Two of these guide a flat release link along a server rail's 1.2 mm inner member. The link is 1.0 mm thick and has slots 4.15 mm wide and 13 mm long; it must slide freely 4.5 mm each way from the middle and stop there, under a finger force of up to 30 N. The server's wall lies against the member's other face, so nothing may stand out on that side. On the link's side, other parts of the slide pass 3.2 mm from the member. The sets use 200,000 a year, indoors.

A shouldered rivet can guide, retain and stop the link in one piece. It is cold headed from C10C wire, plated, and set in the member.

The slot and travel fix the shoulder: 13 mm less 2 × 4.5 mm leaves 4 mm, with 0.15 mm of play across the slot. The shoulder is 1.2 mm long, so setting the rivet can't clamp the 1.0 mm link. The 5.5 mm head overlaps each side of the slot by about 0.7 mm and is 0.5 mm thick, which brings the whole to 1.7 mm of the 3.2 mm available.

The 2.5 mm shank goes through the sheet, and its tail spreads to 4 mm in a countersink, flush with the face against the server. With 30 N at mid-link, about 0.7 mm from the sheet, the shank bends at only 14 MPa.

CAD program (OpenSCAD, mm):

```openscad
// Link rivet.

$fn = 96;

SHEET = 1.2;
THIN = 1.0;
SHOULDER = 4;
PIVOT_HEAD = 5.5;
RIVET_EDGE = 0.3;

d = 2.5;
head = PIVOT_HEAD;
head_height = 0.5;
tail = 4;
grip = SHEET;
shoulder = THIN + 0.2;
neck = SHOULDER;
top = shoulder + head_height;

module link_rivet() {
    rotate_extrude()
        polygon([
            [0, top],
            [head / 2 - RIVET_EDGE, top],
            [head / 2, top - RIVET_EDGE],
            [head / 2, shoulder],
            [neck / 2, shoulder],
            [neck / 2, 0],
            [d / 2, 0],
            [d / 2, (tail - d) / 2 - grip],
            [tail / 2, -grip],
            [0, -grip],
        ]);
}

link_rivet();
```
